- Joins a servomotor's shaft to a drive shaft in line with it, inside a robot's elbow.
- Distances from the motor's face, along the axis:
  - motor shaft: 32 mm, up to 58, with a 10 mm key from 9 to 53; a 40 mm shoulder ends at 5
  - drive shaft: 32 mm, from 58.2 on, with a 10 × 8 key from 72 to 112
  - both keys stand 3 mm out of their shafts
- A 40 mm tube turns across the axis at 150, with its centre 55 to one side.
- Torque 27 N m steady and 80 N m peak, both ways, at 3,000 rpm.
- The coupling must not creep along the shafts. The motor is pulled off for service.
- Dry, enclosed, warm. Yearly need: 400.

Both shafts are 32 mm and keyed alike, so one plain sleeve with a single bore and a keyway broached right through joins them and keeps them in line. It is turned from C45.

It runs from 6 to 120: 1 mm clear of the motor's shoulder, past the end of the second key, and 10 mm short of the crossing tube. The bore is 32.03, so the motor slides out by hand.

At 80 N m the key carries 80 / 0.016 = 5 kN. On 3 mm of height and 30 mm of straight length that is 56 MPa, which C45 bears well. The outside of 55 leaves about 8 mm over the keyway.

An M6 set screw at 92, opposite the keyway, fixes the sleeve to the drive shaft. The motor's end stays free to pull out.

The model, in FreeCAD:

```python
"""Elbow coupling."""

import FreeCAD as App
import Part
from FreeCAD import Vector

SLIP = 0.03
EDGE = 0.5  # chamfer of the turned edges
MAIN_MOTOR_SHAFT, MAIN_MOTOR_KEY = 32, 10  # the motor has the IEC 60072 flange FF215
OUTSIDE_D, START, END = 55, 6, 120
SET_SCREW_D, SET_SCREW_DEPTH = 6, 12
SET_SCREW_Z = 92


# Turned body with its bore
outer = OUTSIDE_D / 2
bore = (MAIN_MOTOR_SHAFT + SLIP) / 2
half_section = [
    (outer - EDGE, START),
    (outer, START + EDGE),
    (outer, END - EDGE),
    (outer - EDGE, END),
    (bore + EDGE, END),
    (bore, END - EDGE),
    (bore, START + EDGE),
    (bore + EDGE, START),
]
points = [Vector(r, 0, z) for r, z in half_section]
profile = Part.Face(Part.makePolygon(points + points[:1]))
body = profile.revolve(Vector(0, 0, 0), Vector(0, 0, 1), 360)

# Keyway
keyway_top = MAIN_MOTOR_SHAFT / 2 + 3.3  # DIN 6885
keyway = Part.makeBox(keyway_top, MAIN_MOTOR_KEY, END - START, Vector(0, -MAIN_MOTOR_KEY / 2, START))

# Set screw, through the wall opposite the keyway
set_screw = Part.makeCylinder(
    SET_SCREW_D / 2, SET_SCREW_DEPTH + 0.5, Vector(-outer - 0.5, 0, SET_SCREW_Z), Vector(1, 0, 0)
)

result = body.cut(keyway).cut(set_screw)
Part.show(result)
```
